The operator steers a floating panel gripper by a handlebar, and this tube carries the handlebar out from the gripper's hub. The hub is a 60 mm square tube with 32.3 mm holes through two opposite walls, on an axis that slopes 6 degrees down toward the operator.

Along that axis, 610 mm from the hub's near face, a 32 mm tube takes over and turns 64 degrees further down. A 25 mm tube slides into that one and carries the handlebar, 420 mm along from the joint and 34 mm off the axis, on the outside of the turn. Allow for someone leaning on the bar with 300 N in any direction. It's a painted, welded frame for indoor use; 40 a year.

The worst pull at the bar lies in the plane of the two tubes, square to the line from hub to bar. That line is 901 mm long, which gives 270 N m. In 32 mm tube with a 4 mm wall that is 123 MPa, comfortable for S355 beside a weld. The holes in the hub settle the outside diameter, so the wall is where strength comes from.

The outer end is mitred at 32 degrees, half the turn. The next tube gets the same cut, so both ends are equal ellipses and weld all round without a bend or a casting.

The inner end is cut square and reaches 68 mm past the hub's near face. Because of the slope the tube needs about 62 mm to clear the far wall on its longest side, so at least 6 mm stand out for a fillet weld there. It is 678 mm long on its axis, sawn from stock, with no holes.

CAD program (build123d, mm):

```python
"""Stem. z = 0 is its inner end, so the hub's near face is at z = 68. x points down, the way the next tube turns."""

import math
from build123d import *

HUB = 60
TUBE_PROUD = 6
BIG = 32
HEAVY_WALL = 4
STEM_L = 610
STEM_SLOPE = 6
STEM_LEAN = 20
STEM_TURN = 90 - STEM_SLOPE - STEM_LEAN
UP = (Align.CENTER, Align.CENTER, Align.MIN)


def sin(degrees):
    return math.sin(math.radians(degrees))


def cos(degrees):
    return math.cos(math.radians(degrees))


def tan(degrees):
    return math.tan(math.radians(degrees))


def spot(origin, way, x=None):
    """A place at origin with its z along way."""
    return Location(Plane(origin, x_dir=x, z_dir=way))


def cut_holes(holes):
    """Cuts the holes into the piece that is being built."""
    for hole in holes:
        d, tip = hole["d"], hole["d"] / 2 / tan(59)
        with Locations(spot(hole["at"], hole["along"])):
            Cylinder(hole.get("ream", d) / 2, hole["depth"], align=UP, mode=Mode.SUBTRACT)
            if "tap" in hole:
                Cylinder(hole["tap"] / 2, hole["tap_depth"], align=UP, mode=Mode.SUBTRACT)
            if "countersink" in hole:
                Cone(hole["countersink"] / 2, 0, hole["countersink"] / 2, align=UP, mode=Mode.SUBTRACT)
            with Locations((0, 0, hole["depth"])):
                Cone(d / 2, 0, tip, align=UP, mode=Mode.SUBTRACT)


STEM_BACK = HUB + TUBE_PROUD + 2


def mitred_tube(length, start, end, holes=()):
    """A big, heavy tube whose ends lean about y: each cut moves along z by tan(angle) * x."""
    with BuildPart() as tube:
        with Locations((0, 0, -BIG)):
            Cylinder(BIG / 2, length + 2 * BIG, align=UP)
            Cylinder(BIG / 2 - HEAVY_WALL, length + 2 * BIG, align=UP, mode=Mode.SUBTRACT)
        split(bisect_by=Plane((0, 0, 0), z_dir=(-sin(start), 0, cos(start))), keep=Keep.TOP)
        split(bisect_by=Plane((0, 0, length), z_dir=(-sin(end), 0, cos(end))), keep=Keep.BOTTOM)
        cut_holes(holes)
    return tube.part


STEM_MITRES = (0, -STEM_TURN / 2)

result = mitred_tube(STEM_BACK + STEM_L, *STEM_MITRES)
```
